Wanted: a ring that keeps an air cylinder's piston off the bore wall.

It sits on a magnet 19 mm in diameter and 2 mm thick, in a 2.1 mm wide space between two aluminium flanges 20.6 mm across. The greased, hard-anodised bore is 25 H9. On each side the heel of a rubber seal, 24.6 mm across, leans on the ring; at 10 bar this pushes it sideways with up to 158 N.

The piston strokes 25 mm at up to 500 mm/s. Outside guides carry the payload, so little side load reaches the ring. It must neither jam in the bore nor leave the magnet anywhere from -20 to +80 °C, and must go on after the magnet is in place. We need 20,000 a year.

Acetal slides well on the anodised bore, and injection moulding gives the ring in one shot. At 24.85 mm outside it leaves 0.075 mm a side in a 25 mm bore; the 19 mm inside fits the magnet, and 2 mm of height leaves 0.1 mm between the flanges.

Heat is the main problem. From 20 to 80 °C the ring's mean circumference of 69 mm grows by about 69 × 60 × 0.00011 = 0.46 mm. A 1 mm slit takes this up: where the hot ring meets the bore, the slit closes a little and the ring does not jam. It also lets the ring spring over the magnet.

The sideways push passes to the opposite flange over 50 mm², at about 3 MPa. One gate opposite the slit fills both arms without a weld line. It breaks off in a 0.5 mm deep dimple on the side face, so no stub stands proud. The outer edges have 0.2 mm chamfers.

The part in FreeCAD (millimetres):

```python
"""Guide ring."""

import FreeCAD as App
import Part
from FreeCAD import Vector

BORE = 25
MAGNET_D = 19
MAGNET_T = 2
GUIDE_D, GUIDE_SLIT, GUIDE_EDGE = BORE - 0.15, 1, 0.2  # slit, so that it stays on the magnet and clear of the bore, hot or cold
GUIDE_GATE_D, GUIDE_DIMPLE_D, GUIDE_DIMPLE_DEPTH = 0.8, 2.2, 0.5  # the gate breaks off in a dimple; its longest vestige is drawn
GUIDE_MIDDLE_R = (GUIDE_D + MAGNET_D) / 4


def plain_ring(outside, bore, height):
    return Part.makeCylinder(outside / 2, height).cut(Part.makeCylinder(bore / 2, height))


dimple_base = Vector(-GUIDE_MIDDLE_R, 0, MAGNET_T - GUIDE_DIMPLE_DEPTH)
dimple = Part.makeCone(GUIDE_GATE_D / 2, GUIDE_DIMPLE_D / 2, GUIDE_DIMPLE_DEPTH, dimple_base)
dimple = dimple.cut(Part.makeCylinder(GUIDE_GATE_D / 2, GUIDE_DIMPLE_DEPTH, dimple_base))

ring = plain_ring(GUIDE_D, MAGNET_D, MAGNET_T)
outer_edges = [e for e in ring.Edges if isinstance(e.Curve, Part.Circle) and abs(e.Curve.Radius - GUIDE_D / 2) < 1e-4]
ring = ring.makeChamfer(GUIDE_EDGE, outer_edges)
ring = ring.cut(Part.makeBox(GUIDE_D, GUIDE_SLIT, MAGNET_T, Vector(0, -GUIDE_SLIT / 2, 0)))
# Dimple round the gate, opposite the slit
ring = ring.cut(dimple)

result = ring.removeSplitter()
Part.show(result)
```
